Inside a robot's neck, one bracket must hold the servo that nods the head. Datum: the nod axis, which runs sideways, and the neck's upright axis.

- Floor: 74.5 mm below the nod axis, with M4 threads underneath at 7.5 mm to the side and 21.5 mm ahead and behind. In its middle, cables come up through a 16 mm bore.
- Neck wall: about 46 mm radius inside.
- The other side of the neck belongs to the opposite bearing's bracket.
- Servo: case 40.4 × 20 mm, output 10.1 mm from one end. Its ears have four holes, 49.5 × 10 mm apart, and their underside must lie 22 mm from the upright axis, output outward.
- The head's carrier passes 33.5 mm above the nod axis and tilts 17 degrees each way.
- Load: 3.2 N m at peak; head 0.75 kg.
- 300 a year.

A simple angle does the job: a foot on the floor and an upright that the servo hangs in. It is 3 mm 5052 aluminium, laser-cut and bent once.

The upright's outer face lies 22 mm from the neck's axis, where the ears need it. The servo goes in from outside through a window with 0.3 mm of room all round. Four M3 threads in the sheet take its screws, so no nuts are needed in the narrow neck.

The foot turns inward, under the servo. There it leaves the neck's wall free and takes two M4 screws through 4.5 mm holes. They are 43 mm apart, so the peak torque loads them with 3.2 / 0.043 = 74 N. An arc of 11 mm radius is cut from the foot to keep the cable bore open.

The piece is 56 mm wide at the foot and narrows to 28 mm at the top. It ends 20 mm above the nod axis, just past the upper ear screws and below the carrier at full tilt.

The part in FreeCAD (millimetres):

```python
"""Servo cheek. Heights are from the ground the robot stands on: the nod axis lies along X at z = TILT_Z, and the neck's upright axis is Z."""

import math
import FreeCAD as App
import Part
from FreeCAD import Vector


def corners(x, y, at=(0, 0)):
    return [(at[0] + i * x, at[1] + k * y) for i in SIDES for k in SIDES]


CLEAR = {3: 3.4, 4: 4.5, 5: 5.5, 6: 6.6, 8: 9}  # ISO 273 medium
SIDES = (1, -1)  # the robot's left, then its right
MOULDED = 2.5  # wall of the mouldings
NECK_LOW = 1355
TILT_Z = 1432
SERVO = dict(length=40.4, width=20, ears=54.5, ear=2.5, along=49.5, across=10, top=10, bottom=26.7, axis=10.1, face=16.5, horn=20, circle=14, hole=3.4)
PAN_PILOT = 22
CHEEK_T, CHEEK_W, CHEEK_X, CHEEK_SCREWS = 3, 56, (22, -33), corners(7.5, 21.5)
CHEEK_Z = NECK_LOW + MOULDED


def bent(points, t, width, radius=None):
    """Sheet t thick along the square-cornered middle line points (x, z), width along y; the bends have the inside radius, or t."""
    path = [Vector(x, -width / 2, z) for x, z in points]
    normals = [(b - a).normalize().cross(Vector(0, -1, 0)) for a, b in zip(path, path[1:])]
    outs = [normals[0], *(a + b for a, b in zip(normals, normals[1:])), normals[-1]]
    profile = [p + o * (t / 2) for p, o in zip(path, outs)] + [p - o * (t / 2) for p, o in zip(path, outs)][::-1]
    strip = Part.Face(Part.makePolygon(profile + profile[:1])).extrude(Vector(0, width, 0))
    for k in range(1, len(path) - 1):
        outer = math.copysign(t / 2, -normals[k - 1].cross(normals[k]).y)
        for offset, r in ((outer, (radius or t) + t), (-outer, radius or t)):
            middle = path[k] + outs[k] * offset + Vector(0, width / 2, 0)
            edge = min(strip.Edges, key=lambda e: e.CenterOfMass.distanceToPoint(middle))
            strip = strip.makeFillet(r, [edge])
    return strip


def holed(t, *groups):
    """Groups of round holes through t, each (points, diameter)."""
    return [Part.makeCylinder(d / 2, t, Vector(x, y, 0)) for points, d in groups for x, y in points]


def servo_middle(servo):
    return servo["length"] / 2 - servo["axis"]


def ear_holes(servo):
    return corners(servo["along"] / 2, servo["across"] / 2, (servo_middle(servo), 0))


def servo_seat(servo, thread, t):
    """The window and the tapped holes for a servo, through t."""
    length, width = servo["length"] + 0.6, servo["width"] + 0.6
    window = Part.makeBox(length, width, t, Vector(servo_middle(servo) - length / 2, -width / 2, 0))
    window = window.makeFillet(1, [e for e in window.Edges if e.BoundBox.ZLength > t / 2])
    return [window] + holed(t, (ear_holes(servo), thread))


def tilt_place(x, side=1):
    """On the tilt axis: x down, z along the axis toward that side."""
    return App.Placement(Vector(x, 0, TILT_Z), App.Rotation(Vector(0, 0, -1), Vector(0, side, 0), Vector(side, 0, 0), "ZXY"))


outside = CHEEK_X[0]
side = 1
top = 20
crown = 14
eaves = CHEEK_Z + 20 - TILT_Z

t, low = CHEEK_T, CHEEK_Z + CHEEK_T / 2
openings = servo_seat(SERVO, 3, t)
angle = bent([(side * 2, low), (outside - side * t / 2, low), (outside - side * t / 2, TILT_Z + top)], t, CHEEK_W)

for k in SIDES:
    slope = [Vector(-top, k * crown, 0), Vector(-eaves, k * CHEEK_W / 2, 0), Vector(-top, k * CHEEK_W / 2, 0)]
    openings.append(Part.Face(Part.makePolygon(slope + slope[:1])).extrude(Vector(0, 0, t)))
place = tilt_place(outside - side * t, side).toMatrix()
angle = angle.cut([s.transformed(place) for s in openings])

holes = holed(t, (CHEEK_SCREWS, CLEAR[4]), ([(0, 0)], PAN_PILOT))
angle = angle.cut([h.translated(Vector(0, 0, CHEEK_Z)) for h in holes])

result = angle
Part.show(result)
```
